- The hinge pin of a trumpet's water key, a small sprung lever that opens a drain.
- Datum: the inner face of a brass ear 2.4 mm thick, threaded M2 x 0.4 right through.
- The lever, 8.4 mm wide with a 2.6 mm hole, lies between this ear and a second one. The second ear runs from 8.9 to 10.1 mm and has a 2.6 mm hole.
- A torsion spring sits round the pin inside the lever, 4 mm in the bore.
- The lever must swing freely by up to 27°, however tight the pin is. About 25 N acts across it.
- Saliva and sweat; must come out for a new spring or cork.
- Two in each trumpet: 40,000 a year.

If tightening the pin drew the ears together, it would pinch the lever. A shoulder prevents that. The 2.5 mm shank seats on the threaded ear's inner face and runs on for 10.35 mm, so the head stays 0.25 mm clear of the plain ear.

The shank turns in 2.6 mm holes and leaves room inside the 4 mm spring. The M2 x 0.4 thread is 2.4 mm long, as deep as its ear, with a 0.4 mm relief so that the shoulder can seat. Seated and tight, the shoulder steadies the pin, and the thin relief is not left to carry the side load alone.

The head is 4 mm across and 1.4 mm high, with a 0.6 mm slot. It needs less than one and a half diameters of wire, which suits cold heading at 40,000 a year. Stainless 304 stands up to saliva without plating, which would wear off in the hinge.

The model, in OpenSCAD:

```openscad
// Pivot screw.

$fn = 96;

KEY_W = 8.4;
PIVOT_D = 2.5;
PIVOT_THREAD = 2;
PIVOT_PITCH = 0.4;
PIVOT_HEAD = [4, 1.4];
PIVOT_SLOT = [0.6, 0.7];
TAPPED_EAR = 2.4;
PLAIN_EAR = 1.2;
CAST_PLAY = 0.25;
EAR_Y = KEY_W / 2 + CAST_PLAY;  // half the gap between the two ears
SADDLE_W = TAPPED_EAR + 2 * EAR_Y + PLAIN_EAR;
THREAD_DEPTH = 1.25;

PIVOT_L = SADDLE_W - TAPPED_EAR + CAST_PLAY;  // the shoulder seats, the head stands clear
thread = PIVOT_THREAD;
pitch = PIVOT_PITCH;
thread_l = TAPPED_EAR;
d = PIVOT_D;
length = PIVOT_L;
head = PIVOT_HEAD;
slot = PIVOT_SLOT;

head_fillet = 0.5;
undercut_d = thread - THREAD_DEPTH * pitch;
top = length + head[1];
eps = 0.01;

module screw_profile() {
    polygon(concat(
        // shoulder and head
        [[d / 2, 0], [d / 2, length], [head[0] / 2, length]],
        [for (i = [0 : 24])
            let (a = i * 90 / 24)
            [head[0] / 2 - head_fillet + head_fillet * cos(a),
             top - head_fillet + head_fillet * sin(a)]],
        [[0, top]],

        // the thread, then the undercut at its end
        [[0, -thread_l], [thread / 2, -thread_l], [thread / 2, -pitch],
         [undercut_d / 2, -pitch], [undercut_d / 2, 0]]
    ));
}

module screw() {
    difference() {
        rotate_extrude() screw_profile();

        // screwdriver slot
        translate([-head[0], -slot[0] / 2, top - slot[1]])
            cube([2 * head[0], slot[0], slot[1] + eps]);
    }
}

screw();
```
